The vertical shaft of a 330 g model helicopter carries the rotor head on top and the driven gear below. Heights are from the gear's cross bolt.

- Gear hub: bore 3.52, from 1.9 below the bolt to 4.6 above; M1.6 cross bolt.
- Two ball bearings, bore 3.5, centred at 7.85 and 37.25.
- Two pieces hold the shaft lengthwise: a spacer (bore 3.6) between the gear hub and the lower bearing, and a collar on top of the upper bearing (bore 3.52, from 38.5 to 41.7, M1.6 set screw).
- Between the upper bearing and the head, a swashplate (bore 3.54) and a second slider (bore 3.53) move up and down on the shaft.
- Rotor hub: bore 3.52, starting at 70.7; M1.6 cross bolt at 73.4, parallel to the lower one. A rocking part sweeps the space above 77.8.
- Peak torque 0.32 N m, at up to 4,500 rpm.
- 3,000 a year.

Bearings and sliders all run on one diameter, so this is a plain 3.5 mm rod of hardened shaft steel, ground over its full length, with no steps. It is 79 mm long. The top ends at 76.2, which is 1.6 mm below the rocking part, and the bottom stands 0.9 mm out of the gear hub. Chamfers of 0.3 mm lead it into the bearings.

Two 1.7 mm cross holes, 73.4 mm apart, take the M1.6 bolts closely, so the drive has little backlash. The holes are the weak sections: 320 N mm over (8.42 − 3.47) mm³ is about 65 MPa. Even three times that at the hole's edge is modest for this steel. Each bolt carries 320 / 3.5 = 91 N across each shear plane, or 72 MPa on the thread's 1.27 mm².

The part in build123d (millimetres):

```python
"""Main shaft, upright along z. The gear's cross bolt, from which the brief counts heights, is at z = 62.3."""

from build123d import *

X, Y, Z = Vector(1, 0, 0), Vector(0, 1, 0), Vector(0, 0, 1)
BOLT_HOLE = 1.7  # close on the M1.6 cross bolts
GEAR_BOLT_Z = 62.3
MAIN_D = 3.5
MAIN_SHAFT_Z = (59.5, 138.5)
HUB_BOLT_Z = 135.7


def frame(origin, z=Z, x=None):
    return Location(Plane(Vector(origin), x_dir=x, z_dir=Vector(z)))


def peg(d, at, way, length, mode=Mode.ADD):
    with Locations(frame(at, way)):
        Cylinder(d / 2, length, align=(Align.CENTER, Align.CENTER, Align.MIN), mode=mode)


def bore(d, at, way, depth):
    peg(d, at, way, depth, Mode.SUBTRACT)


def turned(outside, inside=None, at=Location()):
    """Revolves points (diameter, z), listed from low to high. A third number is the radius of the arc that ends there: + bulges, - is hollow."""
    inside = inside or [(0, outside[0][1]), (0, outside[-1][1])]
    with BuildSketch() as half:
        with BuildLine():
            points = [*outside, *inside[::-1], outside[0]]
            for a, b in zip(points, points[1:]):
                if len(b) == 3:
                    RadiusArc((a[0] / 2, a[1]), (b[0] / 2, b[1]), -b[2])
                elif a[:2] != b:
                    Line((a[0] / 2, a[1]), (b[0] / 2, b[1]))
        make_face()
    revolve(half.sketch.moved(at * frame((0, 0, 0), -Y, X)), Axis.Z.located(at))


def bar(d, z0, z1, edge=0.2):
    """The outside of a plain round piece with chamfered ends."""
    return [(d - 2 * edge, z0), (d, z0 + edge), (d, z1 - edge), (d - 2 * edge, z1)]


MAIN_SHAFT, MAIN_SHAFT_HOLES = bar(MAIN_D, *MAIN_SHAFT_Z, 0.3), (GEAR_BOLT_Z, HUB_BOLT_Z)

with BuildPart() as shaft:
    turned(MAIN_SHAFT)
    for z in MAIN_SHAFT_HOLES:
        bore(BOLT_HOLE, (0, -MAIN_D, z), Y, 2 * MAIN_D)

result = shaft.part
```
